A 6.6 kg drop weight hangs on this lever under an underwater vehicle until a magnet lets go; the weight itself must then swing the lever down by 99 degrees and fall clear. From its 6 mm pivot, the weight's 14 mm roller has its centre 55 mm aft and 22 below; the magnet's armature plate, 32 mm across and sprung on a screw with a 5 mm shoulder, needs a seat 153 mm aft and 41.1 below; on deck the lever rests instead on 8 mm cross pins, 184 or 198 mm aft, whose tops are 49 mm below. It swings in a slot 10.6 mm wide that reaches 57 mm forward, passes between weight halves 36 mm apart, and sees 2 g on deck and salt water. Two levers are made a year.

The roller bears aft of the pivot, so the weight always tries to open the lever. At the magnet its pull falls to 55 / 153 of the load, 47 N at 2 g. No spring or motor is needed.

Everything lies in one plane, so the lever is cut from 10 mm plate, which leaves 0.3 mm on each side in the slot. Plate as rolled may be about a millimetre thicker and would jam there, so it is faced to 10 mm first. 316 stainless suits the sea and isn't drawn to the magnet. The pivot hole is reamed to 6.1 mm.

The arm is 20 mm deep under the roller, with a flat top 29 mm below the pivot. It thins to 7.9 mm at the armature's seat, which sinks the plate so that the roller can pass over it.

The weakest place is the 5.5 mm screw hole there. With the tip on the far pin at 2 g, 36 N x 45 mm bends it to about 35 MPa, far below yield. The neck stays forward of the roller, so nothing hooks the falling weight.

The model, in build123d:

```python
"""Latch. The hook bears aft of the pivot, so the weight opens it when the magnet lets go, and rolls off over the sunk keeper, the magnet's armature plate.

The lever lies flat here: from the pivot's axis x runs aft and y up, so the heights whose names end in Z are y, and z runs through the plate.
"""

from collections import namedtuple
from math import radians, tan
from build123d import *

Drilling = namedtuple("Drilling", "at out d depth tap tap_depth sink ream", defaults=(0, 0, 0, False))
Shoulder = namedtuple("Shoulder", "d length thread thread_l head head_t")  # a shoulder screw
CLEAR = {3: 3.4, 4: 4.5, 5: 5.5, 6: 6.6, 8: 9, 10: 11, 12: 13}
DRILL_POINT = 118
UP = (0, 0, 1)
ON_BASE = (Align.CENTER, Align.CENTER, Align.MIN)
PIVOT_BORE = 6.1
LATCH_T = 10
MAGNET_X = 153
MAGNET_L = 22
KEEPER_T = 7
MAGNET_SHIM = 0.1  # this gap kills the remanence
RELEASE_Z = (-9, 21)
KEEPER_Z = RELEASE_Z[0] - MAGNET_L - MAGNET_SHIM - KEEPER_T
KEEPER_SCREW, KEEPER_SPRING = Shoulder(5, 12, 4, 5, 9, 3), (6, 9.5, 3)
KEEPER_SEAT = KEEPER_Z - KEEPER_SPRING[2]
HOOK_Z, LATCH_BACK, LATCH_TIP = -29, -49, 204
LATCH = [(-11, LATCH_BACK), (LATCH_TIP, LATCH_BACK), (LATCH_TIP, -43), (MAGNET_X + 16, KEEPER_SEAT), (MAGNET_X - 18, KEEPER_SEAT), (MAGNET_X - 18, HOOK_Z),
         (0.5, HOOK_Z), (0.5, -16), (11, -8), (11, 11), (-11, 11)]
LATCH_HOLES = [Drilling((0, 0, LATCH_T), UP, PIVOT_BORE, LATCH_T + 3, ream=True), Drilling((MAGNET_X, KEEPER_SEAT, LATCH_T / 2), (0, 1, 0), CLEAR[KEEPER_SCREW.d], KEEPER_SEAT - LATCH_BACK + 1)]


def facing(at, out, across=None):
    """The place whose z axis points along out."""
    return Plane(origin=at, z_dir=out, x_dir=across).location


def disc(d, z0, z1, mode=Mode.ADD):
    with Locations((0, 0, min(z0, z1))):
        Cylinder(d / 2, abs(z1 - z0), align=ON_BASE, mode=mode)


def lathe_cut(*points, mode=Mode.ADD):
    """Revolves an outline of (diameter, z) about z."""
    with BuildSketch(Plane.XZ, mode=Mode.PRIVATE) as outline:
        Polygon(*[(d / 2, z) for d, z in points], align=None)
    revolve(outline.sketch.faces(), Axis.Z, mode=mode)


def drill(holes):
    for hole in holes:
        with BuildPart(mode=Mode.PRIVATE) as cutter:
            lathe_cut((0, 2), (hole.d, 2), (hole.d, -hole.depth), (0, -hole.depth - hole.d / 2 / tan(radians(DRILL_POINT / 2))))
            if hole.tap:
                disc(hole.tap, -hole.tap_depth, 2)
            if hole.sink:
                lathe_cut((0, 0), (hole.sink, 0), (0, -hole.sink / 2))
        add(facing(hole.at, hole.out) * cutter.part, mode=Mode.SUBTRACT)


with BuildPart() as piece:
    with BuildSketch() as outline:
        Polygon(*LATCH, align=None)
        fillet(outline.vertices(), 2)
    extrude(amount=LATCH_T)
    drill(LATCH_HOLES)

result = piece.part
```
